Behind a robot's base, two thick cables come along the floor and plug into the rear of a connector box. They need a cover against mops, feet and spilt food.

- Box: 334 mm wide at the floor, slightly narrower above, with its rear face 374 mm behind the waist's axis.
- Connector plate on that face: 312 mm wide, top edge 162 mm above the floor, outer face at 380 mm.
- A panel on the box overhangs to the rear, its underside 170 mm above the floor.
- Plugs and cable bends need 200 mm behind the plate. The cables leave to the rear.
- The hood must come off rearward without unplugging anything.
- It is screwed to the kiosk's floor with M6 screws.
- The whole must end within 700 mm of the waist's axis.
- White; 400 a year.

One folded sheet gives a top, two sides and two floor flanges, and stays open at the rear for the cables. Four bends in 2 mm DC01 need no welding, and white powder coat finishes it.

Height is the tight dimension. The top lies 165.7 mm above the floor, 4.3 mm under the overhanging panel, and its underside clears the connector plate by 1.7 mm. So the hood slides off rearward once its four screws are out.

It ends 620 mm behind the axis, which leaves 240 mm for plugs and cable bends. Inside it is about 402 mm wide.

At the front I cut a notch 334 mm wide and 112 mm deep, so that two arms reach forward beside the box and hide the gap. The box narrows with height, so about 4 mm stays free on each side at the top. The flanges have 6.6 mm holes, 290 mm apart along the hood.

CAD program (FreeCAD, mm):

```python
"""Cable hood."""

import math
import FreeCAD as App
import Part
from FreeCAD import Vector

CLEAR = {3: 3.4, 4: 4.5, 5: 5.5, 6: 6.6, 8: 9, 10: 11, 12: 13.5, 16: 18.5}
BOX_REAR = -374
BOX_HALF = 167


def bend_length(thickness, angle, radius, k=0.38):
    return math.radians(abs(angle)) * (radius + k * thickness)


HOOD_REAR, HOOD_FRONT = -620, -270
THICKNESS, BEND_RADIUS = 2, 2
HOOD_BENDS = (22, 184, 586, 748)  # bend lines on the flat blank, 90 degrees each


def make_cable_hood():
    """The white cladding over the floor cables' plugs; its four screws into the kiosk's floor are left out.

    x runs across from the edge of one flange, y forward and z up from the floor; the waist's axis stands at x = 224.7, y = 0.
    """
    t = THICKNESS
    outer = BEND_RADIUS + t
    allowance = bend_length(t, 90, BEND_RADIUS)
    depth = HOOD_FRONT - HOOD_REAR

    # Folded sizes; wall is the inner face of the left side wall
    wall = HOOD_BENDS[0] - allowance / 2 + outer
    height = HOOD_BENDS[1] - HOOD_BENDS[0] - allowance + 2 * outer
    width = 2 * (wall + BEND_RADIUS) + HOOD_BENDS[2] - HOOD_BENDS[1] - allowance

    section = [
        (0, 0), (wall, 0), (wall, height - t), (width - wall, height - t),
        (width - wall, 0), (width, 0), (width, t), (width - wall + t, t),
        (width - wall + t, height), (wall - t, height), (wall - t, t), (0, t),
    ]
    points = [Vector(x, HOOD_REAR, z) for x, z in section]
    hood = Part.Face(Part.makePolygon(points + points[:1])).extrude(Vector(0, depth, 0))

    # Bends, inside and outside of the sheet
    for radius, levels in ((BEND_RADIUS, (t, height - t)), (outer, (0, height))):
        edges = [e for e in hood.Edges
                 if e.BoundBox.YLength > depth - 1
                 and 1 < e.CenterOfMass.x < width - 1
                 and min(abs(e.CenterOfMass.z - z) for z in levels) < 0.01]
        hood = hood.makeFillet(radius, edges)

    # Flange corners
    corners = [e for e in hood.Edges
               if e.BoundBox.ZLength > t - 0.1
               and e.BoundBox.YLength < 0.1
               and (e.BoundBox.XMax < 0.1 or e.BoundBox.XMin > width - 0.1)]
    hood = hood.makeFillet(4, corners)

    # Notch in the roof, open to the front
    notch = Part.makeBox(2 * BOX_HALF, 8 - BOX_REAR, 20,
                         Vector(width / 2 - BOX_HALF, BOX_REAR - 8, height - 10))
    notch = notch.makeFillet(6, [e for e in notch.Edges if e.BoundBox.ZLength > 19])

    holes = [Part.makeCylinder(CLEAR[6] / 2, t + 2, Vector(x, y, -1))
             for x in (9, width - 9) for y in (HOOD_REAR + 30, HOOD_FRONT - 30)]
    return hood.cut([notch] + holes).removeSplitter()


result = make_cable_hood()
Part.show(result)
```
